Between a small gearmotor and the spool that winds a prosthetic finger's tendon sits a slip ring, 6 mm inside, 7 mm outside and 4 mm long, that lets go at 0.22 N m; a carrier for its inside is needed, 500 a year. Measured from the motor's face, the shaft is 3 mm thick and 10 mm long with a flat that leaves 2.5 mm, a mounting plate ends at 1.7 mm, two screw heads of 3 mm stand 4.5 mm either side of the axis up to 3.3 mm, and the spool's 7 mm cup runs from 3.6 to 8.1 mm. The spool has its own bearing at its far end, so the carrier mustn't force the shaft out of line.

It is a small round part with one flat inside, so I turn it from C360 brass bar, then drill a pilot hole and broach the D-shaped bore.

The bore is 3.06 mm with its flat 1.03 mm from the axis. That play lets the hub float on the shaft, so small errors between motor and spool bearing don't bend it. At slip the flat carries 0.22 N m on a lever of about 0.75 mm, 295 N over half its width, 1.1 × 6.2 mm: about 43 MPa on average and twice that at the edge, which brass stands.

The ring sits on a 6 mm seat, 4 mm long, chamfered at its end for pressing on. A collar 0.5 mm thick stops it, and at 6.94 mm across also centres the spool's 7 mm cup.

Toward the motor a 5 mm neck passes between the screw heads with 0.5 mm to spare and ends 0.2 mm short of the mounting plate. It lengthens the grip on the shaft to 6.2 mm.

CAD program (build123d, mm):

```python
"""Spool hub. Its bore takes the N20's flatted 3 mm shaft. It carries the tolerance ring, which slips before the gears are harmed, and lets a dead hand be prised open.
Z points away from the motor; Z = 0 is the mouth of the spool's cup, 3.6 mm from the motor's face."""

from build123d import *

MOTOR_SHAFT = 3
MOTOR_FLAT = 2.5
HUB_X, HUB_NECK, HUB_COLLAR, HUB_PLAY = 1.9, 5, 0.5, 0.06  # the hub floats on the motor's flatted shaft
CLUTCH_BORE = 6
CLUTCH_D = 7
CLUTCH_L = 4
SPOOL_X = 3.6
CUP_DEEP = HUB_COLLAR + CLUTCH_L
EDGE = 0.2

neck, collar, seat, end = HUB_NECK / 2, (CLUTCH_D - HUB_PLAY) / 2, CLUTCH_BORE / 2, CUP_DEEP
with BuildPart() as hub:
    with BuildSketch(Plane.XZ):
        Polygon((0, HUB_X - SPOOL_X), (neck, HUB_X - SPOOL_X), (neck, 0), (collar, 0), (collar, HUB_COLLAR), (seat, HUB_COLLAR), (seat, end - EDGE),
                (seat - EDGE, end), (0, end), align=None)
    revolve(axis=Axis.Z)
    with BuildSketch():
        Circle((MOTOR_SHAFT + HUB_PLAY) / 2)
        with Locations((0, MOTOR_FLAT + HUB_PLAY / 2)):
            Rectangle(2 * MOTOR_SHAFT, MOTOR_SHAFT, mode=Mode.SUBTRACT)
    extrude(amount=end, both=True, mode=Mode.SUBTRACT)

result = hub.part
```
